- Keeps a reclining chair's prop dowel from jumping out of three notches when the back is lifted or jolted. The notch, not this part, carries the sitter.
- Datum: first notch centre, on the centre line of a wooden rail 32 mm deep and 20 mm thick, edges rounded 2 mm. Notches at x = 0, 119 and 238, counted rearward.
- Each notch has a 10.5 mm radius centred 16.5 mm above the centre line. In front, a 35° flank climbs to the rail's top edge 17.6 mm ahead of centre.
- The 20 mm dowel enters and leaves from the front, by hand, with at most 50 N for a left and right pair.
- Room: 9 mm inward from the rail's inner face, 50 mm above the centre line, 80 mm behind the last notch.
- Three 2.9 mm pan-head screws with 5.5 mm heads hold it to the rail. Their pilot holes are 24 mm behind each notch centre and 4 mm above the centre line.
- Sun, rain, sand; the rail keeps its length when damp.
- 40,000 a year, half on right rails and half on mirrored left rails.

The hooks must spring, and 40,000 pieces pay for a mould, so this is injection moulded in unfilled PA6, in a UV-stabilised grade, as plain PA6 turns brittle in the sun. Both faces are alike, which lets one mould serve left and right rails.

A 2.5 mm web lies on the rail's inner face. It is cut back 1 mm round each notch, so the wood takes the load. Behind each notch a hook rises and curls forward, tapering to a 3 mm radius bead. The bead leaves a 19 mm mouth above the flank, so a 20 mm dowel must lift it 1 mm. The crown is 5.5 mm higher than the bead, so a jolted dowel lodges behind it. Release force needs testing.

Hooks are 7.5 mm wide but pocketed on both faces, leaving thin rims and a web. Ledges reach 4 mm over the rail and set the mouth's height. The middle screw hole is round and the outer two are slots, because nylon swells with damp. Hooks and ledges have 1° of draft.

The model, in CadQuery:

```python
"""Hook strip. The origin is on the rail's centre line, 309 mm ahead of the first notch's centre; x runs rearward, y up, and z = 0 is the middle of the web."""

from math import cos, radians, sin, sqrt
import cadquery as cq

DEPTH = 32
DOWEL_D = 20
NOTCH_FIRST, NOTCH_PITCH, NOTCH_COUNT = 309, 119, 3
NOTCH_R, NOTCH_DEPTH, FLANK_ANGLE = 10.5, 10, 35
STRIP_T, STRIP_BOTTOM, STRIP_REAR, STRIP_CORNER_R = 2.5, -12, 36, 2
STRIP_FRONT = -14
STRIP_RELIEF = 1  # the strip stands back from the notch, so that the wood carries the dowel
HOOK_W, RIM, DRAFT = 7.5, 1.2, 1
HOOK_INNER_R, HOOK_INNER_Y, HOOK_OUTER_R, HOOK_OUTER_AT = 17.5, 23, 31, (-2, 14)
HOOK_TIP_R, HOOK_FOOT_R = 3, 6
HOOK_POCKET_FROM, HOOK_RIBS = -13, (-8, -3)
HOOK_SNAP = 1  # the mouth, from the flank's top to the bead, is so much narrower than the dowel
LIP_T, LIP_W, LIP_END = 2, 10.5, 62
SCREW_X, SCREW_Y = 24, 4
SCREW_HOLE, SCREW_SLOT = 3.1, 5  # the outer screws stand in slots, as nylon swells and wood keeps its length
NOTCHES = [NOTCH_FIRST + k * NOTCH_PITCH for k in range(NOTCH_COUNT)]
NOTCH_Y = DEPTH / 2 - NOTCH_DEPTH + NOTCH_R
SCREWS = [(x + SCREW_X, SCREW_Y) for x in NOTCHES]
HOOK_WALL = NOTCH_R + STRIP_RELIEF


def on_notch(r, angle):
    """The point at an angle on a circle about the notch's centre."""
    return r * cos(radians(angle)), NOTCH_Y + r * sin(radians(angle))


def notch_corners(relief=0.0):
    """A notch's outline, from the top of its sloping flank round its bottom and up its rear wall, past the rail's edge."""
    r = NOTCH_R + relief
    foot = on_notch(r, -90 - FLANK_ANGLE)
    rise = DEPTH / 2 - foot[1]
    mouth = (foot[0] - rise * cos(radians(FLANK_ANGLE)) / sin(radians(FLANK_ANGLE)), DEPTH / 2)
    return mouth, foot, (r, NOTCH_Y), (r, NOTCH_Y + r)


def notch(x, relief=0.0):
    mouth, foot, rear, top = notch_corners(relief)
    bottom = on_notch(NOTCH_R + relief, -(90 + FLANK_ANGLE) / 2)
    return (
        cq.Workplane("XY", origin=(x, 0, 0))
        .moveTo(*rear)
        .lineTo(*top)
        .lineTo(*mouth)
        .lineTo(*foot)
        .threePointArc(bottom, rear)
        .close()
        .extrude(STRIP_T)
    )


def horn(front, bottom, inset=0.0):
    """What lies between the hook's two arcs, above y = bottom and behind x = front."""
    return (
        cq.Sketch()
        .push([HOOK_OUTER_AT])
        .circle(HOOK_OUTER_R - inset)
        .push([(HOOK_WALL - HOOK_INNER_R, 0)])
        .slot(2 * HOOK_INNER_Y, 2 * (HOOK_INNER_R + inset), 90, mode="s")
        .push([(front + HOOK_OUTER_R, bottom + HOOK_OUTER_R / 2)])
        .rect(2 * HOOK_OUTER_R, HOOK_OUTER_R, mode="i")
        .reset()
    )


def bead_centre():
    """The bead at a hook's tip hangs over the flank's top, and lower than the crown."""
    mouth = notch_corners()[0]
    return mouth[0], mouth[1] + DOWEL_D - HOOK_SNAP + HOOK_TIP_R


def hook_on_lip(end):
    """A horn with its bead, on its lip."""
    tip = bead_centre()
    lip_top = DEPTH / 2 + LIP_T
    heel = HOOK_OUTER_AT[0] + sqrt(HOOK_OUTER_R**2 - (lip_top - HOOK_OUTER_AT[1]) ** 2)
    return (
        horn(tip[0], DEPTH / 2)
        .push([((HOOK_WALL + end) / 2, DEPTH / 2 + LIP_T / 2)])
        .rect(end - HOOK_WALL, LIP_T)
        .push([tip])
        .circle(HOOK_TIP_R)
        .clean()
        .reset()
        .vertices(cq.selectors.NearestToPointSelector((heel, lip_top, 0)))
        .fillet(HOOK_FOOT_R)
        .reset()
    )


ends = [LIP_END] * (NOTCH_COUNT - 1) + [STRIP_REAR]

# the inner wall runs smoothly into the inner arc, so that point needs no fillet
pocket = (
    horn(HOOK_POCKET_FROM, DEPTH / 2 + LIP_T, RIM)
    .push([(x, 0) for x in HOOK_RIBS])
    .rect(RIM, 4 * DEPTH, mode="s")
    .reset()
    .vertices(-cq.selectors.NearestToPointSelector((HOOK_WALL + RIM, HOOK_INNER_Y, 0)))
    .fillet(RIM / 3)
    .reset()
    .push([bead_centre()])
    .circle(HOOK_TIP_R - RIM)
    .reset()
)

# the upper half of the web
strip = (
    cq.Workplane("XY", origin=(NOTCHES[0] + STRIP_FRONT, STRIP_BOTTOM, 0))
    .rect(NOTCHES[-1] - NOTCHES[0] + STRIP_REAR - STRIP_FRONT, DEPTH / 2 - STRIP_BOTTOM, centered=False)
    .extrude(STRIP_T / 2)
    .edges("|Z")
    .edges("<Y")
    .fillet(STRIP_CORNER_R)
)
for x in NOTCHES:
    strip = strip.cut(notch(x, STRIP_RELIEF))
screw_holes = (
    cq.Workplane("XY")
    .pushPoints(SCREWS[1:-1])
    .circle(SCREW_HOLE / 2)
    .extrude(STRIP_T)
)
screw_slots = (
    cq.Workplane("XY")
    .pushPoints([SCREWS[0], SCREWS[-1]])
    .slot2D(SCREW_SLOT, SCREW_HOLE)
    .extrude(STRIP_T)
)
strip = strip.cut(screw_holes).cut(screw_slots)

# the hooks with their pockets, and the lips
for x, end in zip(NOTCHES, ends):
    hook = hook_on_lip(end)
    core = cq.Workplane("XY", origin=(x, 0, 0)).placeSketch(hook).extrude(STRIP_T / 2)
    flange = (
        cq.Workplane("XY", origin=(x, 0, STRIP_T / 2))
        .placeSketch(hook)
        .extrude((HOOK_W - STRIP_T) / 2, taper=DRAFT)
    )
    hollow = (
        cq.Workplane("XY", origin=(x, 0, HOOK_W / 2))
        .placeSketch(pocket)
        .extrude(-(HOOK_W - STRIP_T) / 2, taper=DRAFT)
    )
    # the ledge behind a notch that rests on the rail's top edge
    lip = (
        cq.Workplane("XY", origin=(x + HOOK_WALL, DEPTH / 2, STRIP_T / 2))
        .rect(end - HOOK_WALL, LIP_T, centered=False)
        .extrude((LIP_W - STRIP_T) / 2, taper=DRAFT)
    )
    strip = strip.union(core).union(flange).cut(hollow).union(lip)

result = strip.union(strip.mirror("XY"))
```
